A hand lever on an exoskeleton's knee turns a small two-part crank through 202 degrees to shift the foot of a strong spring. This is the inner half, and it carries the crank pin. The datum is the shaft axis and the mid-plane between two steel cheeks. The inner cheek begins 5.8 mm from the mid-plane, is 4 mm thick and has a 5 mm bore for this part to turn in. A link 3.6 mm thick, with a 7.1 mm bore, runs on the pin in the mid-plane, 7 mm from the shaft. The outer half's web lies from 1.9 to 5.8 mm on the far side, with a 6 mm hole that must end up fast on the pin. The stops expect an eye of 5.5 mm radius round the pin, and two spring balls in the inner cheek rise 0.4 mm behind its edge. The link pushes with up to 1.25 kN. Output is 120 a year.

Carrying the pin at both ends halves the load on each journal, to 625 N. The 4.9 mm journal is then bent to about 120 MPa at its root, taking the force at the middle of the cheek. Quenched and tempered 42CrMo4 bears that easily.

Pin, web and journal are one piece, so only one joint has to be pressed. The pin is 7 mm thick for 3.8 mm, which gives the link 0.2 mm of play, then steps down to 6.02 mm for the other web's hole. The step is a shoulder: pressed home, it sets the gap between the webs by itself. For that the corner must stay clear: grinding leaves a radius there, and a hole with a sharp edge would stop on it short of the shoulder. So the corner is drawn with a radius of 0.15 mm, the most it may have. The other web's hole still has a sharp edge, so the shoulder can't yet set the gap: before the two are made, the outer half's designer must give that edge a 0.2 mm chamfer; 0.3 mm of the shoulder's width is left to bear.

The web is 3.7 mm thick and tapers from a 4 mm hub radius to the 5.5 mm eye that stops and balls need.

Journal and pin are 7 mm apart, so turning would need a second setting off centre. Milling from either side is simpler at this size; only the press seat is ground. A 0.3 mm chamfer leads it in.

CAD program (FreeCAD, mm):

```python
"""Inner torque crank. Z = 0 is the web's face toward the inner cheek, 5.6 mm from the mid-plane; Z points into that cheek."""

import FreeCAD as App
import Part
from FreeCAD import Vector
from math import asin, cos, degrees, radians, sin

PLAY = 0.1
PRESS_FIT = 0.02
LEAD = 0.3
SEAT_CORNER = 0.15  # the most that grinding may leave at the shoulder; a 0.2 mm chamfer on the outer web's hole clears it
CHEEK_T = 4
CHEEK_GAP = 11.6
CRANK_R = 7
CRANK_HUB_R, CRANK_EYE_R, CRANK_PIN_D, CRANK_PIN_SEAT, SWITCH_SHAFT_D = 4, 5.5, 7, 6, 5  # for 1.25 kN of spring thrust
LINK_T = 3.6


def polar(r, angle, centre=(0, 0)):
    return Vector(centre[0] + r * cos(radians(angle)), centre[1] + r * sin(radians(angle)), 0)


DOWN = Vector(0, 0, -1)
CRANK_Z = CHEEK_GAP / 2 - 2 * PLAY
WEB_GAP = LINK_T + 2 * PLAY
OUTER_WEB, INNER_WEB = (CHEEK_GAP - WEB_GAP) / 2, CRANK_Z - WEB_GAP / 2


def crank_half(journal, web):
    """A web and its journal. There is one in each cheek, so the crank pin is carried at both ends."""
    flank = 90 + degrees(asin((CRANK_EYE_R - CRANK_HUB_R) / CRANK_R))
    eye = (CRANK_R, 0)
    hub_top, hub_bottom = polar(CRANK_HUB_R, flank), polar(CRANK_HUB_R, -flank)
    eye_top, eye_bottom = polar(CRANK_EYE_R, flank, eye), polar(CRANK_EYE_R, -flank, eye)
    outline = Part.Wire([
        Part.LineSegment(hub_top, eye_top).toShape(),
        Part.Arc(eye_top, polar(CRANK_EYE_R, 0, eye), eye_bottom).toShape(),
        Part.LineSegment(eye_bottom, hub_bottom).toShape(),
        Part.Arc(hub_bottom, polar(CRANK_HUB_R, 180), hub_top).toShape(),
    ])
    body = Part.Face(outline).extrude(DOWN * web)
    return body.fuse(Part.makeCylinder((SWITCH_SHAFT_D - PLAY) / 2, journal))


def circles(shape, radius, z):
    """The circular edges of one radius at one height."""
    return [e for e in shape.Edges if isinstance(e.Curve, Part.Circle)
            and abs(e.Curve.Radius - radius) < 0.01 and abs(e.Curve.Center.z - z) < 0.01]


seat_r = (CRANK_PIN_SEAT + PRESS_FIT) / 2
seat_length = WEB_GAP + OUTER_WEB - PLAY
pin_base = Vector(CRANK_R, 0, -INNER_WEB)

crank = crank_half(CHEEK_T, INNER_WEB)
crank = crank.fuse(Part.makeCylinder(CRANK_PIN_D / 2, WEB_GAP, pin_base, DOWN))
crank = crank.fuse(Part.makeCylinder(seat_r, seat_length, pin_base, DOWN)).removeSplitter()
crank = crank.makeChamfer(LEAD, circles(crank, seat_r, -INNER_WEB - seat_length))
crank = crank.makeFillet(SEAT_CORNER, circles(crank, seat_r, -INNER_WEB - WEB_GAP))  # the end at the shoulder

result = crank
Part.show(result)
```
